The fixed core of a drone's outrunner motor holds the wound stator outside and the rotor's bearings inside. Heights count from its mounting face.
- Bearings: two 6003 (17 x 35 x 10), the lower from 3 to 13 mm, the upper from 28 to 38.
- Stator: 80 mm bore, from 11 to 36 mm, with a round 4.6 mm key at 30°. Its lead ring hangs to 7.5 mm.
- The mount below is 88 mm wide. M5 screws come up at x ±42, y ±39.5 and end at 6 mm; two 4 mm dowels at x 52, y ±22.
- A phase plug, 32.6 x 12.6 mm, long side across, passes through at x = -56.
- The rotor's rim, 152 mm inside, ends at 8 mm.
- Cooling air must enter from below, beside the mount.
- Loads: 540 N lift, 60 N m rocking, 32 N m torque.
- 600 a year, outdoors.

Bearings and stator must run true to each other, so the piece is turned, from 6061-T6, and then slotted, drilled and tapped on the mill.

A 31 mm land between the bearing seats stops both outer rings. Lift presses the lower one up against it: 540 N on 207 mm² is only 2.6 MPa. The rocking moment puts 60 / 0.025 = 2.4 kN on each seat.

The flange is 146 mm across and 6 mm thick. It gives the M5 screws 6 mm of thread and clears the lead ring by 1.5 mm. Ten 12 mm holes on a 62 mm radius let air in; the nearest edge lies 3.7 mm outside the mount. An 88 mm shoulder sets the stator's height, and a groove takes its key.

Six blind holes, 15 mm across and 28 mm deep, save 80 g and leave 2 mm of wall under the stator.

The model, in build123d:

```python
"""Stator carrier. Its mounting face, from which the brief counts heights, lies at z = 46."""

import functools
import math
from build123d import *

BOX_TOP = 46
MOTOR_SCREWS = [(x, y) for x in (-42, 42) for y in (-39.5, 39.5)]
PHASE_X = -56
PHASE_SLOT = (32.7, 12.7)
DOWEL, DOWELS = (4, 16), [(52, -22), (52, 22)]  # they enter the mount 4.5 before the plug's pins do
STATOR_BORE = 80
STACK_FOOT = 57
STACK = 25
KEY_GROOVE = 4.76
KEY_ANGLE = 30
CARRIER_D, CARRIER_FLANGE, CARRIER_SHOULDER_D, CARRIER_NOSE_D = 146, 52, 88, 44
BEARING, BEARING_Z, BEARING_LAND_D, BEARING_PRESS = (17, 35, 10), (49, 74), 31, 0.02  # 6003, sealed, in an N7 seat
CARRIER_TOP = BEARING_Z[1] + BEARING[2]
LIGHTENING_R, LIGHTENING_D, LIGHTENING_DEEP = 30.5, 15, 28
VENT_R, VENT_D, VENT_ANGLES = 62, 12, (60, 75, 90, 105, 120, 240, 255, 270, 285, 300)


def polar(r, degrees):
    return r * math.cos(math.radians(degrees)), r * math.sin(math.radians(degrees))


def spun(profile):
    """A turned piece from its half section (radius, z)."""
    with BuildPart() as piece:
        with BuildSketch(Plane.XZ):
            Polygon(*profile, align=None)
        revolve(axis=Axis.Z)
    return piece.part


@functools.cache
def bore(d, depth, lead=0.0):
    """The room of a hole under z = 0, with a lead-in chamfer."""
    r = d / 2
    return spun([(0, 0), (0, -depth), (r, -depth), *([(r, -lead), (r + lead, 0)] if lead else [(r, 0)])])


def sink(room, *places):
    """Takes a hole's room out of the piece that is being built."""
    add([place * room for place in places], mode=Mode.SUBTRACT)


def carrier_profile():
    seat, land, drum, top = (BEARING[1] - BEARING_PRESS) / 2, BEARING_LAND_D / 2, STATOR_BORE / 2, STACK_FOOT + STACK
    low, high = BEARING_Z[0] + BEARING[2], BEARING_Z[1]
    return [(seat + 0.5, BOX_TOP), (CARRIER_D / 2 - 1, BOX_TOP), (CARRIER_D / 2, BOX_TOP + 1), (CARRIER_D / 2, CARRIER_FLANGE),
            (CARRIER_SHOULDER_D / 2, CARRIER_FLANGE), (CARRIER_SHOULDER_D / 2, STACK_FOOT), (drum, STACK_FOOT), (drum, top - 0.5), (drum - 0.5, top),
            (CARRIER_NOSE_D / 2, top), (CARRIER_NOSE_D / 2, CARRIER_TOP), (seat + 0.5, CARRIER_TOP), (seat, CARRIER_TOP - 0.5), (seat, high),
            (land, high), (land, low), (seat, low), (seat, BOX_TOP + 0.5)]


LIGHTENING = [polar(LIGHTENING_R, 60 * k) for k in range(6)]
VENTS = [polar(VENT_R, a) for a in VENT_ANGLES]
KEY_AT = polar(STATOR_BORE / 2, KEY_ANGLE)

with BuildPart() as carrier:
    add(spun(carrier_profile()))
    flange = CARRIER_FLANGE - BOX_TOP
    sink(bore(LIGHTENING_D, LIGHTENING_DEEP), *[Pos(x, y, STACK_FOOT + STACK) for x, y in LIGHTENING])
    sink(bore(VENT_D, flange), *[Pos(x, y, CARRIER_FLANGE) for x, y in VENTS])
    with BuildSketch(Plane.XY.offset(BOX_TOP)):
        with Locations((PHASE_X, 0)):
            SlotOverall(*PHASE_SLOT, rotation=90)
    extrude(amount=flange, mode=Mode.SUBTRACT)
    sink(bore(KEY_GROOVE, STACK), Pos(*KEY_AT, STACK_FOOT + STACK))
    sink(bore(DOWEL[0], flange, 0.3), *[Pos(x, y, CARRIER_FLANGE) for x, y in DOWELS])
    sink(bore(5, flange), *[Pos(x, y, CARRIER_FLANGE) for x, y in MOTOR_SCREWS])

result = carrier.part
```
